Please design the plate that closes the gun-side end of a weaving slide. All positions are from the ball screw's axis and the end face of the slide's bed.

The bed is 80 mm wide and 20 mm high, its underside 41 mm below the axis. It has M5 threads at ±10 and ±30 mm, 31 mm below the axis. Two 12 mm guide rods lie at ±27 mm, level with the screw; they end 4 mm beyond the bed's face and are tapped M5. A 698 bearing (19 mm outside, 6 mm wide) is already pressed on the screw, from the bed's face outward. It must be free to shift as the screw warms.

Each rod end brings about 100 N. At the end of the stroke, four 8.5 mm screw heads on a 38 mm circle, at 45 degrees, strike the plate with up to 400 N. The plate goes on last, over rods and bearing. Quantity: 200 a year.

Rods, bearing and bed must line up, so all the seats are bored in one plate. It is milled from 6061 and painted black; at 200 a year a casting would need the same machining.

The plate is 12 mm thick. Each rod enters a seat 4 mm deep, and its screw head sinks 5 mm from outside, which leaves 3 mm under the head. The four screws into the bed are sunk likewise, so nothing stands out on the gun's side.

The bearing's seat is 19 mm H7, so the outer ring slides in by hand when the plate goes on. It is 7 mm deep for a 6 mm bearing: the spare 1 mm lets the screw grow. The 5 mm behind it closes the seat against dust.

The plate rises 18 mm above the axis. The upper screw heads reach 13.4 + 4.25 = 17.7 mm, so all four strike a plain face. Below, it ends flush with the bed.

The part in CadQuery (millimetres):

```python
"""End plate.

The origin is on the ball screw's axis, in the plate's outer face. Y points up and Z toward the bed, whose end face is at z = 12.
"""

import cadquery as cq

CLEAR = {2.5: 2.9, 3: 3.4, 4: 4.5, 5: 5.5, 6: 6.6, 8: 9}
LEAD_IN = 0.4

B698 = (8, 19, 6)
DECK_Z = 122
SLIDE_W = 80
BASE_H = 20
SCREW_Z = 163
ROD_HALF = 27
ROD_D = 12
BASE_CELLS = [-30, -10, 10, 30]
PLATE_H = 59
END_T = 12
AXIS_H, ROD_SUNK = SCREW_Z - DECK_Z, 4
CORNER_R = 3
CAP_HEAD = (9.5, 5)

rods = [(s * ROD_HALF, 0) for s in (-1, 1)]
screws = rods + [(x, BASE_H / 2 - AXIS_H) for x in BASE_CELLS]

plate = (
    cq.Workplane("XY", origin=(0, PLATE_H / 2 - AXIS_H, 0))
    .box(SLIDE_W, PLATE_H, END_T, centered=(True, True, False))
    .edges("|Z")
    .fillet(CORNER_R)
)

# Seats in the inner face, with their lead-ins
plate = (
    plate.faces(">Z")
    .workplane(origin=(0, 0, END_T))
    .hole(B698[1], B698[2] + 1)  # H7: the screw's far bearing floats in it
    .pushPoints(rods)
    .hole(ROD_D, ROD_SUNK)
    .faces(">Z")
    .edges("%CIRCLE")
    .filter(lambda e: e.IsClosed())
    .chamfer(LEAD_IN)
)

# Counterbored screw holes from the outer face
screw_holes = (
    cq.Workplane("XY")
    .pushPoints(screws)
    .circle(CLEAR[5] / 2)
    .extrude(END_T)
)
screw_heads = (
    cq.Workplane("XY")
    .pushPoints(screws)
    .circle(CAP_HEAD[0] / 2)
    .extrude(CAP_HEAD[1])
)

result = plate.cut(screw_holes).cut(screw_heads)
```
